- A rigid finger of a prosthetic hand; two sit side by side on one hub and swing together through 40°.
- Datum: the hub's axis. "Forward" is away from the wrist, "up" is toward the thumb.
- Hub: 8.05 mm seat, pressed in against a shoulder.
- Second fixing: M3 screw, 10 mm forward and 9.5 mm up.
- Thumb tip, hand shut: meets the finger on a flat from 52.8 mm forward, 61.7 mm up, to 56.5 mm forward, 64.7 mm up.
- The thumb lies in one finger's plane and meets only that one; its inner edge passes 14 mm forward, 55 mm up.
- The hand grasps objects up to 70 mm across.
- Load: 90 N on the tip, in the plane of swing.
- Sweat, water, knocks. 2,000 a year.

All the motion and load lie in one plane, so the finger is a plate on edge: 3 mm 7075-T6 aluminium, laser-cut, with the hub's seat reamed and the screw hole drilled, then anodised against sweat. One shape serves both positions.

A straight finger would fill the space in front of the palm. This one runs forward first and then bends up to the thumb, which leaves a hollow for the object. It tapers toward the tip as the bending falls. At the main bend it is 10 mm wide and 50 mm from the tip, so 90 N gives 4.5 N m and about 90 MPa. The section through the screw hole works harder: 72 mm from the tip, it takes 6.5 N m on a width of 13.4 mm less the 3.2 mm hole, which gives about 108 MPa. The alloy yields at about 500 MPa.

The hub end is a 13 mm eye round the 8 mm seat. It merges with a smaller eye for the screw, which stops the finger from slipping round on the hub. The tip is cut to a bevel, with about 5 mm of flat between its rounded corners, that on one of the two lies on the thumb when the hand is shut.

The part in OpenSCAD (millimetres):

```openscad
// Finger. The hub's axis is Z; forward is -X and up is +Y.

$fn = 96;

SCREW_HOLE = 3.2;                      // for M3
PLATE_T = 3;
KNUCKLE = [-10, 9.5];
HUB_R = 6.5;
FINGER_TIP = [-57.5, 65.5];
FINGER_PAD = [-52.5, 61.5];
HUB_END_D = 8;
eps = 0.01;

function polar(r, angle) = r * [cos(angle), sin(angle)];

function heading(a, b) = atan2(b.y - a.y, b.x - a.x);

function is_eye(c) = len(c) == 2;
function centre(c) = is_eye(c) ? c[0] : [c.x, c.y];
function eye_r(c) = is_eye(c) ? c[1] : 0;

// The direction that the side from a to b faces.
function out(a, b) =
    heading(centre(a), centre(b))
    - asin((eye_r(b) - eye_r(a)) / norm(centre(b) - centre(a))) - 90;

// The arc at c, between its neighbours a and b. An inner corner has a negative radius.
function arc(a, c, b) =
    let (
        before = out(a, c),
        change = out(c, b) - before,
        turn = change - 360 * round(change / 360),
        r = is_eye(c) ? c[1] : sign(turn) * c[2],
        mid = is_eye(c) ? c[0] : centre(c) - polar(r / cos(turn / 2), before + turn / 2),
        steps = max(1, ceil($fn * abs(turn) / 360))
    )
    [for (i = [0:steps]) mid + polar(r, before + turn * i / steps)];

// A counter-clockwise outline. [x, y, r] is a corner rounded to r; [[x, y], r] is an eye of radius r about that point.
module outline(corners) {
    n = len(corners);
    polygon([
        for (i = [0:n - 1])
            each arc(corners[(i + n - 1) % n], corners[i], corners[(i + 1) % n])
    ]);
}

module hole(d) {
    translate([0, 0, -eps])
        cylinder(d = d, h = PLATE_T + 2 * eps);
}

difference() {
    linear_extrude(PLATE_T)
        outline([
            [[0, 0], HUB_R],
            [KNUCKLE, 3.5],
            [-32, 22, 4],
            [-46.4, 42, 6],
            [FINGER_PAD.x, FINGER_PAD.y, 0.5],
            [FINGER_TIP.x, FINGER_TIP.y, 0.5],
            [-54, 41, 6],
            [-40.3, 15.3, 6]
        ]);
    hole(HUB_END_D);
    translate(KNUCKLE)
        hole(SCREW_HOLE);
}
```
